On top of a robot's elbow, a bent steel rod holds up the torch cable, and this part anchors the rod. The elbow gives a machined flat with two M5 threads, 14 mm to either side of the datum point. The flat reaches 22 mm behind that point, 24 mm ahead and 25 mm to each side. The rod is 10 mm thick. It leaves forward with its axis 8 mm above the flat, starts 14 mm behind the datum, and has a 4.1 mm upright cross hole 8 mm behind it. A cable pull of 100 N downward acts on the rod 241 mm ahead. The rod must neither turn nor slide, yet must come out for service. Annual quantity is 1,500, painted parts around it, spatter likely.

A plain block does this job: 32 mm long, 40 wide and 20 high, sawn from 6061 flat bar and drilled in a jig. No casting or bending tool is needed.

A 10.2 mm hole runs right through, 8 mm above the base, and holds the rod over 30 mm of its length. A 4 mm pin in a reamed hole crosses block and rod and fixes the rod both ways. An M5 grub screw 15 mm further forward takes up the play, so the rod does not rattle. The hole has 6.9 mm of metal above it for that thread.

Two M5 screws pass down through the block. The pull tips it over its front edge: 100 N × 225 mm / 16 mm = 1,400 N, or 700 N for each screw, which is small for M5. Between the rod's hole and each screw hole about 6 mm of metal remains.

CAD program (build123d, mm):

```python
"""Stay foot."""

import math
from collections import namedtuple
from build123d import *

X = Vector(1, 0, 0)
Y = Vector(0, 1, 0)
Z = Vector(0, 0, 1)
LEAD = 0.5  # lead-in chamfer
CONE = 30  # angle of a lead-in that an O-ring passes
POINT = 140  # of the drills
TAP_PAST = 2.5  # how far a tap runs out of a through hole
PITCH = {3: 0.5, 4: 0.7, 5: 0.8, 6: 1, 8: 1.25, 10: 1.5, 12: 1.75}
CLEAR = {3: 3.4, 4: 4.5, 5: 5.5, 6: 6.6, 8: 9, 10: 11, 12: 13.5}
STAY_SEAT = Vector(112, 0, 193)
STAY_D = 10


def frame(at, way, across=None):
    """A plane at a point, facing that way."""
    way = Vector(way).normalized()
    if across is None:
        across = X if abs(way.X) < 1e-6 else Y if abs(way.Y) < 1e-6 else Z.cross(way)
    return Plane(origin=at, x_dir=across, z_dir=way)


def polar(r, angle, z=0):
    return Vector(r * math.cos(math.radians(angle)), r * math.sin(math.radians(angle)), z)


def hull(circles, grow=0):
    """The face inside a band round circles (x, y, radius), taken anticlockwise."""
    rings = [(Vector(x, y), r + grow) for x, y, r in circles]
    pairs = list(zip(rings, rings[1:] + rings[:1]))
    out = [math.degrees(math.atan2((b - a).Y, (b - a).X) - math.acos((r - s) / (b - a).length)) for (a, r), (b, s) in pairs]
    edges = []
    for k, ((a, r), (b, s)) in enumerate(pairs):
        middle = out[k - 1] + (out[k] - out[k - 1]) % 360 / 2
        edges += [Edge.make_three_point_arc(*(a + polar(r, t) for t in (out[k - 1], middle, out[k]))),
                  Edge.make_line(a + polar(r, out[k]), b + polar(s, out[k]))]
    return Face(Wire(edges))


def oblong(w, h, r, x=0, y=0):
    """The corner circles of a rounded rectangle."""
    return [(x + i * (w / 2 - r), y + j * (h / 2 - r), r) for i, j in ((-1, -1), (1, -1), (1, 1), (-1, 1))]


def outline(points):
    """The face inside corners (x, y) or (x, y, radius)."""
    corners = []
    for before, p, after in zip(points[-1:] + points[:-1], points, points[1:] + points[:1]):
        here, r = Vector(p[:2]), p[2] if len(p) > 2 else 0
        u, v = (Vector(before[:2]) - here).normalized(), (Vector(after[:2]) - here).normalized()
        half = math.radians(u.get_angle(v)) / 2
        corners.append([here + u * (r / math.tan(half)), here + (u + v).normalized() * (r / math.sin(half) - r),
                        here + v * (r / math.tan(half))] if r else [here])
    edges = []
    for a, b in zip(corners, corners[1:] + corners[:1]):
        edges += [Edge.make_three_point_arc(*a)] if len(a) == 3 else []
        edges.append(Edge.make_line(a[-1], b[0]))
    return Face(Wire(edges))


def prism(face, plane, start, end):
    return Solid.extrude(plane.offset(start) * face, plane.z_dir * (end - start))


def chamfered(profile):
    """The corners (radius, z) of a turned profile given as (diameter, z) or (diameter, z, chamfer)."""
    points, out = [Vector(p[0] / 2, p[1]) for p in profile], []
    for k, p in enumerate(profile):
        sides = [points[k - 1], points[(k + 1) % len(points)]]
        out += [points[k] + (s - points[k]).normalized() * p[2] for s in sides] if len(p) > 2 else [points[k]]
    return [(p.X, p.Y) for p in out]


def turned(profile, plane=Plane.XY):
    return plane * Solid.revolve(Plane.XZ * outline(chamfered(profile)), 360, Axis.Z)


def ring(outside, bore, start, end, plane=Plane.XY):
    return turned([(bore, start), (outside, start), (outside, end), (bore, end)], plane)


def block(x, y, z):
    return Solid.make_box(x[1] - x[0], y[1] - y[0], z[1] - z[0], Plane((x[0], y[0], z[0])))


Cut = namedtuple("Cut", "kind at way d depth size across pitch cone", defaults=[None, None, 0, 0])


def holes(points, way, d, depth):
    return [Cut("drill", p, way, d, depth) for p in points]


def reamed(points, way, d, depth):
    return [Cut("ream", p, way, d, depth) for p in points]


def tapped(points, way, m, depth, pitch=None):
    return [Cut("tap", p, way, m, depth, pitch=pitch or PITCH[m]) for p in points]


def core_of(cut):
    """The drill for a tapped or reamed hole, and how much deeper it goes."""
    return (round(cut.d - cut.pitch, 2), 3 * cut.pitch) if cut.kind == "tap" else (round(2 * cut.d) / 2 - 0.25, 1) if cut.kind == "ream" else (cut.d, 0)


def point_length(d):
    return d / 2 / math.tan(math.radians(POINT / 2))


def lead_of(cut):
    """The width of a lead-in, and its angle to the axis."""
    return (cut.cone, CONE) if cut.cone else (LEAD, 45)


def removed(cut):
    """The metal that a feature takes away."""
    plane, d, deep = frame(cut.at, cut.way, cut.across), cut.d, -cut.depth
    if cut.kind == "flat":
        return prism(hull(oblong(*cut.size, d / 2)), plane, deep, 0)
    if cut.kind == "vee":
        section = outline([(-d / 2, 0), (0, deep), (d / 2, 0)])
        return turned([(0, 0), (d, 0), (0, deep)], plane) + prism(section, Plane(cut.at, plane.y_dir, plane.x_dir), 0, cut.size[0])
    if cut.kind == "slit":
        return plane * block((0, cut.depth + 1), (-cut.size[0] / 2, cut.size[0] / 2), (-d / 2, d / 2))
    if cut.kind == "spigot":
        return turned([(d - 2 * LEAD, 0), (d, -LEAD), (d, deep), (d + 40.5, deep), (d + 40.5, 0)], plane)
    if cut.kind == "seat":
        lead, angle = lead_of(cut)
        return turned([(0, 0), (d + 2 * lead, 0), (d, -round(lead / math.tan(math.radians(angle)), 3)), (d, deep), (0, deep)], plane)
    if cut.kind in ("bore", "face", "sink"):
        return ring(d, 0, deep, 0, plane)
    core, spare = core_of(cut)
    below = [(core, deep), (core, deep - spare)] if spare else []
    return turned([(0, 0), (d, 0), (d, deep), *below, (0, deep - spare - point_length(core))], plane)


def machine(cuts):
    """Takes the features out of the part in hand."""
    for cut in (c for c in cuts if c.kind == "flat"):
        add(removed(cut), mode=Mode.SUBTRACT)
    for kinds in (("face",), ("spigot", "bore"), ("seat", "sink"), ("drill", "ream", "tap"), ("vee", "slit")):
        if tools := [removed(c) for c in cuts if c.kind in kinds]:
            add(tools, mode=Mode.SUBTRACT)


STAY_SCREWS = [STAY_SEAT + Y * y for y in (-14, 14)]


def bar_part(x, y, z, cuts):
    with BuildPart() as part:
        add(block(x, y, z))
        machine(cuts)
    return part.part


FOOT_THICK = 20
STAY_FOOT, STAY_PIN, STAY_GRUB = ((-16, 16), (-20, 20), (0, FOOT_THICK)), Vector(-8, 0, FOOT_THICK), Vector(7, 0, FOOT_THICK)
STAY_FOOT_CUTS = [*reamed([STAY_PIN], Z, 4, FOOT_THICK + 1), *holes([Vector(16, 0, 8)], X, STAY_D + 0.2, 33), *holes([p - STAY_SEAT + Z * FOOT_THICK for p in STAY_SCREWS], Z, CLEAR[5], FOOT_THICK + 1),
                  *tapped([STAY_GRUB], Z, 5, 7 + TAP_PAST)]

result = bar_part(*STAY_FOOT, STAY_FOOT_CUTS)
```
